- Job: the right-hand side plate of a switch lever that swings 150 degrees, from hanging down (off) to up (on).
- Datum: shaft axis and the lever's middle plane, at off.
- Shaft end: 7.5 mm square, corners turned to 9.94, one flat facing 26 degrees above straight forward.
- Housing between the side plates: 21 mm wide down to 43.5 mm below the shaft, then a rib 5.8 mm wide. Its pedestal, 16 mm behind the axis and reaching 12.5 mm right, must stop the lever at both ends.
- An 8 mm padlock goes through the rib 70 mm below the shaft.
- Grip: hollow, centred 13 mm forward and 106.5 below, its lower end tipped forward 12 degrees. Its upper wall, 2.2 thick, has a slot 9 x 2.7 mm, centred 5.1 right; inside, 15.6 mm of length is free.
- Load: 150 N at the grip.
- Indoor use; 3,000 a year.

The plate must pass a wide housing at the top and enter a narrow grip at the bottom. I laser-cut it from 2.28 mm S355, joggle it once and zinc plate it.

Above, its inner face is 10.8 mm from the middle, 0.3 mm clear of the housing. Between 47 and 54 mm below the shaft it steps in by 6.8 mm. From there it runs 4 mm from the middle, past the rib and into the grip.

Its edges are the stops. The back edge lies 16 mm behind the axis and rests on the pedestal at off; a flat heel, also 16 mm from the axis, lands there after 150 degrees. The padlock hole is 8.5 mm.

In the grip a 9 mm neck widens to a 13 mm tang, so the closed grip can't pull off. The neck bends to 150 N x 10.2 mm / 30.8 mm³ = 50 MPa, even if this plate takes the whole load.

The model, in OpenSCAD:

```openscad
// Right cheek.

$fn = 96;

GA13 = 2.28;
SWING = 150;
WALL = 2.2;
PEDESTAL_H = 22;
SHAFT_H = 38;
SHAFT_D = 9.94;
SHAFT_FLATS = 7.5;
PADLOCK_DROP = 70;
PADLOCK_D = 8.5;  // takes an 8 mm shackle
CHEEK_GAP = 21.6;
NECK_GAP = 8;
JOG = [-47, -54];
GRIP_AT = [13, -106.5];
GRIP_TILT = 12;
GRIP_L = 20;
NECK_W = 9;
TANG_W = 13;
CRANK_OFF = -154;

function polar(radius, angle) = radius * [cos(angle), sin(angle)];

function turned(p, angle) =
    [p.x * cos(angle) - p.y * sin(angle), p.x * sin(angle) + p.y * cos(angle)];

function arc(centre, radius, from, to, steps = 24) =
    [for (i = [0:steps]) centre + polar(radius, from + (to - from) * i / steps)];

// Section of the bent sheet, with y along x and z along y.
module folded(front, wide, narrow, t, radius) {
    r = radius + t / 2;  // of the middle line
    bend = atan2(wide - narrow, JOG[0] - JOG[1]);
    run = r * tan(bend / 2);

    // One face of the sheet, at s above the middle line
    function side(s) = concat(
        [[front, wide + s]],
        arc([JOG[0] + run, wide - r], r + s, 90, 90 + bend),
        arc([JOG[1] - run, narrow + r], r - s, 270 + bend, 270),
        [[GRIP_AT.y - GRIP_L, narrow + s]]
    );

    upper = side(t / 2);
    lower = side(-t / 2);
    polygon(concat(upper, [for (i = [len(lower) - 1:-1:0]) lower[i]]));
}

module shaft_square(play = 0, turn = 0) {
    intersection() {
        circle(d = SHAFT_D + play);
        rotate(turn) square(SHAFT_FLATS + play, center = true);
    }
}

// Half of the lever. Its back edge lies on the pedestal at off, its heel at on.
module left_cheek() {
    t = GA13;
    back = SHAFT_H - PEDESTAL_H;
    front = 19;
    wide = (CHEEK_GAP + t) / 2;
    narrow = (NECK_GAP + t) / 2;
    heel = [for (y = [-10.5, -5]) turned([back, y], 180 - SWING)];
    neck = GRIP_L / 2 - WALL - 0.3;
    half_tang = [
        [TANG_W / 2, -neck],
        [TANG_W / 2, neck],
        [NECK_W / 2, neck],
        [NECK_W / 2, GRIP_L / 2 + 0.2],
        [TANG_W / 2 + 1, GRIP_L / 2 + 0.2]
    ];
    whole_tang = concat(
        [for (i = [len(half_tang) - 1:-1:0]) [-half_tang[i].x, half_tang[i].y]],
        half_tang
    );
    tang = [for (p = whole_tang) turned(p, GRIP_TILT) + GRIP_AT];

    intersection() {
        rotate([90, 0, 90])
            linear_extrude(height = 4 * front, center = true)
                folded(front, wide, narrow, t, 1.5 * t);

        linear_extrude(height = CHEEK_GAP)
            difference() {
                union() {
                    polygon(concat(
                        [[1 - back, 0], [-back, JOG[0] + 12], [-back, -PADLOCK_DROP]],
                        tang,
                        [[front, -PADLOCK_DROP], [front, JOG[0] + 12]],
                        heel,
                        [polar(back - 1, 190 - SWING)]
                    ));
                    circle(r = back - 1);
                }
                shaft_square(0.1, CRANK_OFF);
                translate([0, -PADLOCK_DROP]) circle(d = PADLOCK_D);
            }
    }
}

mirror([0, 0, 1]) left_cheek();
```
